On each side of a ball screw's bearing pair we need a ring that passes the clamping force to the inner ring and gives the shaft seal a surface to run on. That makes 6,000 a year, two per block.

It slides on a 10 mm journal. Take the bearing's inner ring as zero: its flat end runs from diameter 10.6 to 13.4. The seal is made for a 14 mm shaft. Its lips touch at 1.4 and 3.9 mm; the outer one measures 13.4 when free. The seal ends at 5.1; whatever bears on our ring's outer end must stay beyond that. At one end of the block this is the screw's 12 mm shoulder, at the other a nut. The journal leaves 6 mm for each ring.

Clamping is 3 kN, thrust adds 1 kN, and speed reaches 2,500 rpm. The buyer pushes it through the seal by hand, in a dusty workshop.

Length is settled first: 5.5 mm clears the seal by 0.4 mm and stays within the 6 mm allowed.

The ring is turned and reamed from S235 bar. Its ends are ground parallel, because a tilted end would bend the journal as the nut is tightened. The 14 mm track is polished for the lips, then blackened. I leave it unhardened to save cost, so it will wear before a hardened one would.

Both ends have a 30° ramp, 1 mm long, down to 12.85 mm. That is smaller than the free lip, so the lip climbs on without folding. The full diameter runs from 1 to 4.5 mm and carries both lips. With both ends alike, the buyer can't fit it backwards.

The tightest contact is on the screw's shoulder, between 10.5 and 12 mm: 4,000 N / 26.5 mm² = 151 MPa, below the 235 MPa yield. A screw groove that cuts into the shoulder would raise this.

CAD program (CadQuery, mm):

```python
"""Collar."""

import math

import cadquery as cq

SHAFT_D = 10
SEAL_BORE = 14
COLLAR_L, COLLAR_EDGE = 5.5, 0.25
COLLAR_LEAD, LEAD_ANGLE = 1, 30  # the ramp begins inside the seal's free lip

radius = SEAL_BORE / 2
end_radius = radius - COLLAR_LEAD * math.tan(math.radians(LEAD_ANGLE))

collar = (
    cq.Workplane("XZ")
    .polyline(
        [
            (0, 0),
            (end_radius, 0),
            (radius, COLLAR_LEAD),  # lead-in for the lip
            (radius, COLLAR_L - COLLAR_LEAD),
            (end_radius, COLLAR_L),
            (0, COLLAR_L),
        ]
    )
    .close()
    .revolve(360, (0, 0), (0, 1))
    .faces(">Z")
    .workplane(origin=(0, 0, COLLAR_L))
    .hole(SHAFT_D)
    .edges("%CIRCLE")
    .edges(cq.selectors.RadiusNthSelector(0))
    .chamfer(COLLAR_EDGE)
)

result = collar
```
